- One part at the tail of a racing drone that holds a radio receiver and two antennas through daily crashes.
- Datum: midway between two posts, at their feet; y backward, z up.
- Posts: 4 mm across, 20 mm tall, at x = ±12.75, with a flat plate above. A keyhole in the plate, 5 mm across at y = 8.7 and open to the rear by a 3.6 mm slot, lets the video antenna through. Between x = −13 and 13, the frame fills the space below z = 0 as far back as y = 20.
- Receiver: 18 × 3.4 × 11 mm, upright between the posts, its length along x.
- Control antenna: a T whose hub is 6 mm across and 15 mm long, lying along x at y = 32.5, z = 0. Its stem, 8.2 mm wide at the hub, runs forward.
- Video antenna: a 1.8 mm stem through y = 9.3, z = 20.4, leaning back 46 degrees. Its ends are too large for a close hole.
- Once the plate above is off, the antennas come out by hand.
- 2,000 a year.

Everything here is held by stretch or snap, so one elastic part needs no screws. It is moulded in TPU, which also lets the antennas give in a crash.

Two sleeves with 3.8 mm bores stretch over the 4 mm posts and fill their height. A bridge joins them above z = 12.5, leaving room for the receiver below. Slots 3.2 mm wide grip the receiver's 3.4 mm thickness at both ends.

Two struts, 3 mm wide, run back above the frame to a pair of hooks. The hub snaps down through their 4.8 mm mouths into a 5.7 mm seat. The hooks stand 8 mm apart, so the 8.2 mm stem wedges between them and the T cannot turn. A web ties the hooks together.

The video antenna's stem cannot be threaded through a hole, so its 1.5 mm seat in the bridge has a flared slit, and the stem is pressed in sideways. In the mould, a slide forms the hooks' seat.

The part in CadQuery (millimetres):

```python
"""Tail mount. The origin lies 27 mm ahead of the brief's datum: y here is the brief's y plus 27."""

import math
import cadquery as cq

POST_X, POST_Y = 12.75, 27
STANDOFF_D = 4
STANDOFF_H = 20
SLEEVE_D = 6.6
SLEEVE_BORE = STANDOFF_D - 0.2  # the elastic sleeves stretch over their standoffs
TEE_Y, TEE_Z = 59.5, 0
TEE_HUB_D = 6
TEE_NECK_L = 20
HOOK_X, HOOK_W, HOOK_R, HOOK_MOUTH, HOOK_LIP_Z = 5.6, 3.2, 5.8, 4.8, 6.8
HOOK_SEAT_D, HOOK_WEB_R = TEE_HUB_D - 0.3, 4.9
STRUT = [(28.5, 12.2, 1, 9.5), (38, 9.2, 2.6, 8.6), (48, 6.8, 2.6, 7), (52, 6.1, 1.4, 6.4), (55.5, HOOK_X, -2, 6)]  # y, x, underside, top
BRIDGE_Z, BRIDGE_Y, BRIDGE_W = 12.5, 33, 4.4
WHIP_Y, WHIP_Z, WHIP_LEAN = 36.3, 20.4, 46
WHIP_STEM_D = 1.8
WHIP_BELOW = 8.5
WHIP_SEAT_D, WHIP_SLIT, WHIP_FLARE = WHIP_STEM_D - 0.3, 1, 15  # the stem is pressed in sideways, so that its plug passes no hole
RX_L, RX_T, RX_H = 18, 3.4, 11  # the receiver stands upright between the posts
RX_SLOT, JAMB_X, JAMB_T = RX_T - 0.2, 7.5, 1.2  # the tail mount grips its ends


def both_sides(half):
    """Corners of the +x side, followed by their mirror images."""
    return half + [(-x, y) for x, y in reversed(half)]


POSTS = [(sx * POST_X, POST_Y) for sx in (-1, 1)]
WHIP = cq.Plane(cq.Location((0, WHIP_Y, WHIP_Z), (-WHIP_LEAN, 0, 0)))

inner, outer, front = BRIDGE_Y - BRIDGE_W / 2, BRIDGE_Y + BRIDGE_W / 2, POST_Y - RX_SLOT / 2 - JAMB_T
bridge = both_sides([(4, outer), (POST_X, POST_Y + 2.5), (POST_X, front), (JAMB_X, front), (JAMB_X, POST_Y + RX_SLOT / 2), (3, inner)])
up = (True, True, False)
part = (
    cq.Workplane("XY")
    .polyline(bridge)
    .close()
    .extrude(STANDOFF_H)
    .edges("|Z")
    .filter(lambda e: abs(e.Center().x) < 5)
    .fillet(3)
    .cut(cq.Workplane("XY", origin=(0, POST_Y, 0)).box(2 * JAMB_X, 2 * POST_Y, BRIDGE_Z, centered=up))
    .cut(cq.Workplane("XY", origin=(0, POST_Y, 0)).box(RX_L, RX_SLOT, RX_H, centered=up))
    .union(cq.Workplane("XY").pushPoints(POSTS).circle(SLEEVE_D / 2).extrude(STANDOFF_H))
)

for side in (1, -1):
    sections = [
        cq.Sketch()
        .rect(HOOK_W - 0.2, high - low)
        .vertices()
        .fillet(0.6)
        .moved(cq.Location((side * x, (low + high) / 2, -y)))
        for y, x, low, high in STRUT
    ]
    strut = cq.Workplane("XZ").placeSketch(*sections).loft(ruled=True)

    # hook that the T antenna snaps into
    centre = (side * HOOK_X, TEE_Y, TEE_Z)
    lip_y = (HOOK_MOUTH + HOOK_W) / 2
    lips = (
        cq.Workplane("XY", origin=centre)
        .pushPoints([(0, -lip_y), (0, lip_y)])
        .box(HOOK_W, HOOK_W, HOOK_LIP_Z, centered=up)
        .edges("|X")
        .fillet(1.4)
    )
    hook = (
        cq.Workplane("YZ", origin=(side * HOOK_X - HOOK_W / 2, TEE_Y, TEE_Z))
        .circle(HOOK_R)
        .extrude(HOOK_W)
        .union(lips)
        .cut(cq.Workplane("XY", origin=centre).box(HOOK_W, HOOK_MOUTH, HOOK_LIP_Z, centered=up))
    )
    part = part.union(strut).union(hook)

# web that joins the hooks behind the antenna
diagonal = HOOK_WEB_R * math.sqrt(0.5)
web = (
    cq.Workplane("YZ", origin=(-HOOK_X, TEE_Y, TEE_Z))
    .moveTo(0, 0)
    .lineTo(0, -HOOK_WEB_R)
    .threePointArc((diagonal, -diagonal), (HOOK_WEB_R, 0))
    .lineTo(HOOK_WEB_R, HOOK_LIP_Z - 0.4)
    .lineTo(HOOK_MOUTH / 2, HOOK_LIP_Z - 0.4)
    .lineTo(HOOK_MOUTH / 2, 0)
    .close()
    .extrude(2 * HOOK_X)
    .edges("|X and >Z")
    .fillet(1.2)
)
tee_seat = (
    cq.Workplane("YZ", origin=(-TEE_NECK_L / 2, TEE_Y, TEE_Z))
    .circle(HOOK_SEAT_D / 2)
    .extrude(TEE_NECK_L)
)
bores = cq.Workplane("XY").pushPoints(POSTS).circle(SLEEVE_BORE / 2).extrude(STANDOFF_H)
part = part.union(web).cut(tee_seat).cut(bores)

# seat for the video antenna's stem, with a flared slit that the top plate closes
slit = both_sides([
    (WHIP_SLIT / 2, 0),
    (WHIP_SLIT / 2, -WHIP_SEAT_D),
    (WHIP_SLIT / 2 + BRIDGE_W * math.tan(math.radians(WHIP_FLARE)), -WHIP_SEAT_D - BRIDGE_W),
])
whip_seat = (
    cq.Workplane(WHIP)
    .circle(WHIP_SEAT_D / 2)
    .extrude(-WHIP_BELOW - 1)
    .union(cq.Workplane(WHIP).polyline(slit).close().extrude(-WHIP_BELOW - 1))
)

result = part.cut(whip_seat)
```
